The moving table of a linear stage joins a ball nut to a guide block. Datum: centre of the block's top face; x points away from the motor.

- Block: 27 wide, 45.4 long with its end caps, four M3 threads 3.5 deep on a 20 square. Its ground side is at y +13.5, and the nut must run parallel to it.
- Nut: plain, 28 x 50, on a 16 mm screw, axis at z 17. A 90 degree cone seat for an M5 point faces −y, 4.2 mm from its motor end.
- Base walls pass below, at z −2.
- Tools: four M4 screws on a 30 square, from above. Keep this face low.
- Switch flag: two M4 screws, 18 apart vertically, at −y.
- Length: 70 at most.

The nut pushes or pulls 680 N, 1,360 N in a jam, and must not shift. Tools weigh 10 kg. Dry air, 1,200 a year.

The nut has no flange, so the carriage must trap it. I bore 28 mm, 54 deep, from the motor end to a 6 mm wall with a 22 mm hole. An M5 cone-point screw enters from the side, 0.3 mm off the nut's seat, and wedges the nut onto that wall. At 2 N m it presses with about 2,000 N, and after friction 1,500 N is left, a tenth above a jam.

The body is milled from 6061-T6 bar, 60 x 42 x 33.5 mm with the rim below. Its seat is 27.2 wide with walls 1.5 high. The block is pushed against the +y wall, which squares the bore. The rim clears the base by 0.5 mm.

Four 6.5 mm holes from above reach the block's screws, whose heads lie below the nut on 2 mm of metal. They cross the bore, so the block goes on first.

To keep the table low, only 1 mm of metal covers the bore. The tool threads stand beside it.

The part in build123d (millimetres):

```python
"""Carriage. z = 0 is the body's underside, 0.5 mm below the block's top face; x and y are the brief's.

AXIS_Z, SEAT_Z and CARRIAGE_Z are heights above the underside of the stage's base.
"""

from build123d import *

AXIS_Z = 42.5
EDGE = 0.3  # broken edges and mouths of holes
LEAD_IN = 0.5  # radius of the body's upright corners
PITCH = {1.6: 0.35, 3: 0.5, 4: 0.7, 5: 0.8, 28: 1}  # ISO 261
CLEAR = {3: 3.4, 5: 5.5}  # ISO 273
SEAT_Z = 12.5
BLOCK_W = 27
BLOCK_TOP = 13
BLOCK_PITCH = 20
BLOCK_M = 3
CARRIAGE_L, CARRIAGE_W, CARRIAGE_H = 60, 42, 32.5
POCKET_L, POCKET_W, POCKET_H, POCKET_R = 52, 27.2, 0.5, 3.5  # seat on the guide block
POCKET_Y = (BLOCK_W - POCKET_W) / 2  # its far wall bears on the block's ground side and squares the bore to the rail
RIM_L, RIM_W, RIM_H, RIM_R = 56, 33, 1, 5.5  # raises the seat's walls
CARRIAGE_Z = SEAT_Z + BLOCK_TOP - POCKET_H
BORE_Z = AXIS_Z - CARRIAGE_Z
BORE_D, BORE_L, SHOULDER_D = 28, 54, 22
TABLE_PITCH, TABLE_M, TABLE_THREAD_L, TABLE_DRILL_L = 30, 4, 6.5, 8
ACCESS_D, ACCESS_FLOOR = 6.5, 2.5
FLAG_PITCH, FLAG_M, FLAG_THREAD_L, FLAG_DRILL_L = 18, 4, 5.5, 7
LOCK_X = -21.5
LOCK_M = 5
HIGH = (Align.CENTER, Align.CENTER, Align.MAX)


def square(pitch):
    return [(a * pitch / 2, b * pitch / 2) for a, b in ((-1, -1), (1, -1), (1, 1), (-1, 1))]


FLAG_HOLES_Z = [(CARRIAGE_H + side * FLAG_PITCH) / 2 for side in (-1, 1)]


def bore(d, depth, mouth=EDGE):
    """A flat-bottomed hole down from z = 0 with a chamfered mouth."""
    with BuildPart() as hole:
        Cylinder(d / 2, depth, align=HIGH)
        Cone(d / 2, d / 2 + mouth, mouth, align=HIGH)
    return hole.part


def tapped(m, thread_l, drill_l):
    """A blind tapped hole down from z = 0."""
    with BuildPart() as hole:
        add(bore(m, thread_l))
        Cylinder((m - PITCH[m]) / 2, drill_l, align=HIGH)
    return hole.part


with BuildPart() as carriage:
    with BuildSketch():
        RectangleRounded(CARRIAGE_L, CARRIAGE_W, LEAD_IN)
    extrude(amount=CARRIAGE_H)
    chamfer(carriage.edges().filter_by(Plane.XY), EDGE)
    with BuildSketch():
        RectangleRounded(RIM_L, RIM_W, RIM_R)
    extrude(amount=-RIM_H)
    with BuildSketch(Plane.XY.offset(-RIM_H)):
        with Locations((0, POCKET_Y)):
            RectangleRounded(POCKET_L, POCKET_W, POCKET_R)
    extrude(amount=RIM_H + POCKET_H, mode=Mode.SUBTRACT)
    chamfer(carriage.faces().sort_by(Axis.Z)[0].inner_wires()[0].edges(), EDGE)
    with Locations(Pos(-CARRIAGE_L / 2, 0, BORE_Z) * Rot(0, -90, 0)):
        add(bore(BORE_D, BORE_L), mode=Mode.SUBTRACT)
        Hole(SHOULDER_D / 2)
    with Locations((0, 0, CARRIAGE_H)):
        with Locations(*square(TABLE_PITCH)):
            add(tapped(TABLE_M, TABLE_THREAD_L, TABLE_DRILL_L), mode=Mode.SUBTRACT)
        with Locations(*square(BLOCK_PITCH)):  # the guide block's screws lie below the nut
            add(bore(ACCESS_D, CARRIAGE_H - ACCESS_FLOOR), mode=Mode.SUBTRACT)
            Hole(CLEAR[BLOCK_M] / 2)
    with Locations(Plane.XZ.offset(CARRIAGE_W / 2)):
        with Locations(*[(0, z) for z in FLAG_HOLES_Z]):
            add(tapped(FLAG_M, FLAG_THREAD_L, FLAG_DRILL_L), mode=Mode.SUBTRACT)
        with Locations((LOCK_X, BORE_Z)):
            add(bore(LOCK_M, CARRIAGE_W / 2), mode=Mode.SUBTRACT)

result = carriage.part
```
